A mower's cutter motor stands in a round metal cup that slides up and down to set the cutting height. This part is the cup's upper guide, and the foot bearing of the screw that lifts it.

Datum: cup axis; z = 0 on top of the hull's collar; y rearward (mm).

- Cup: 86 across. The hull guides it too, in a bore of 86.3 about 10 below z = 0. The blade tips, at radius 125, may tilt by 1 at most.
- Collar: 95 across. A groove in its top, 90.2 across, holds a sponge seal, which this part must close in.
- Four bosses for 4.2 mm screws, at 45° on a 122 circle, level with the collar.
- Lifting screw at y = 58: an 8 mm journal, whose shoulder rests at z = 19. A clip just under z = 0 holds it down. Its nut, 20 across, must land there at the lowest cut.
- An ear on the cup comes down to z = 29.5 behind.
- Load: 18 N, plus knocks.
- 20,000 a year.

The guide should stand as far above the hull's as the ear allows, so the tube ends at z = 29. Its guiding land, 2.9 mm long and without draft, lies just below the top. With a bore of 86.3 mm and about 37 mm between the guides, the blade tips tilt by 0.3 / 37 × 125 = 1.0 mm, right at the limit, if the two guides are exactly in line.

Glass-filled polypropylene slides on metal without grease and doesn't swell in damp, which nylon would. It is injection-moulded, and the core forms the bore.

A flange 3.5 mm thick takes the four screws and shuts the seal's groove. A ring under it centres the tube on the collar. With a play of 0.1 mm a side, the two guides could stand 0.1 mm out of line. The blade tips would then tilt by 0.4 / 37 × 125 = 1.35 mm, which is 0.35 mm too much. So the ring's bore is 94.9 mm at the flange, a light press on the 95 mm collar that leaves no play. Its mouth flares to 95.5 mm, so that it starts easily, and the four screws draw it down.

The foot bearing rises to z = 19. Its 8.5 mm bore narrows to about 8.1 mm at the bottom, where it steadies the journal. Twelve ribs brace the tube, and one of them ties in the foot. They end 1 mm below it, so the nut lands on the foot alone.

The model, in CadQuery:

```python
"""Drum. The cup's upper guide and the lead screw's foot bearing; it shuts the seal's gland, and a ring centres it on the hull's collar. Here z = 0 is the ground, 112 below the top of the collar."""

import math
import cadquery as cq

LAND = 2.9
CLEAR = {2.9: 3.2, 3.5: 3.9, 4.2: 4.6, 4.8: 5.2, 4: 4.5, 5: 5.5, 6: 6.6}  # clearance holes
CUT_HEIGHT = 45
CUT_TRAVEL = 25
CUP_R = 43
CUP_TOP = 128
DRUM_Z, DRUM_TOP, DRUM_FLANGE, DRUM_PCD, GUIDE_PLAY, COLLAR_D = 112, 141, 3.5, 122, 0.15, 95
LEAD_OFF = 58
JOURNALS = (8, 10)
LEAD_NUT = (20, 22)
NUT_FLANGE = (42, 20, 5)


def revolved(points):
    """A half section (r, z), revolved about z."""
    return cq.Workplane("XZ").polyline(points).close().revolve(360, (0, 0, 0), (0, 1, 0))


def post(root, tip, d, draft=0.6):
    """A boss or core pin along z that is d across at its tip."""
    lean = abs(tip - root) * math.tan(math.radians(draft))
    return revolved([(0, root), (d / 2 + lean, root), (d / 2, tip), (0, tip)])


def hole(mouth, end, d, draft=0, lead=0.4):
    """A hole with a lead-in at its mouth."""
    way, lean = math.copysign(1, end - mouth), abs(end - mouth) * math.tan(math.radians(draft))
    return revolved([(0, mouth - way), (d / 2 + lead, mouth - way), (d / 2 + lead, mouth), (d / 2, mouth + way * lead), (d / 2 - lean, end), (0, end)])


NUT_TOP = CUP_TOP + NUT_FLANGE[2]
FOOT_Z = CUT_HEIGHT - CUT_TRAVEL + NUT_TOP - LEAD_NUT[1]  # the nut lands on the drum's foot bearing at the lowest cut

bore, edge, deck, ring = CUP_R + GUIDE_PLAY, DRUM_PCD / 2 + 5, DRUM_Z + DRUM_FLANGE, COLLAR_D / 2 - 0.05  # the ring is a light press on the collar
p = revolved([(bore + 0.3, DRUM_Z), (ring, DRUM_Z), (ring + 0.3, DRUM_Z - 2.5), (ring + 2, DRUM_Z - 2.5), (ring + 2.1, DRUM_Z), (edge, DRUM_Z), (edge - 0.1, deck), (bore + 3.7, deck), (bore + 3.2, DRUM_TOP),
              (bore + 0.8, DRUM_TOP), (bore, DRUM_TOP - 1), (bore, DRUM_TOP - 1 - LAND)])
for angle in (0, 30, 60):
    w = 19 if angle else 9
    rib = (
        cq.Workplane("XY", origin=(0, 0, deck - 0.5))
        .moveTo(bore + 2 + w / 2, 0)
        .rect(w, 2.4)
        .workplane(offset=FOOT_Z - 1 - (deck - 0.5))
        .moveTo(bore + 2 + 1.8 / 2, 0)
        .rect(1.8, 1.8)
        .loft(ruled=True)
    )
    for quarter in (0, 90, 180, 270):
        p = p.union(rib.rotate((0, 0, 0), (0, 0, 1), angle + quarter))
p = p.union(post(deck - 1, FOOT_Z, JOURNALS[0] + 6).translate((0, LEAD_OFF, 0)))
p = p.cut(hole(FOOT_Z, DRUM_Z - 1, JOURNALS[0] + 0.5, 0.55).translate((0, LEAD_OFF, 0)))
p = p.cut(cq.Workplane("XY", origin=(0, 0, DRUM_Z)).polarArray(DRUM_PCD / 2, 45, 360, 4).circle(CLEAR[4.2] / 2).extrude(4))

result = p
```
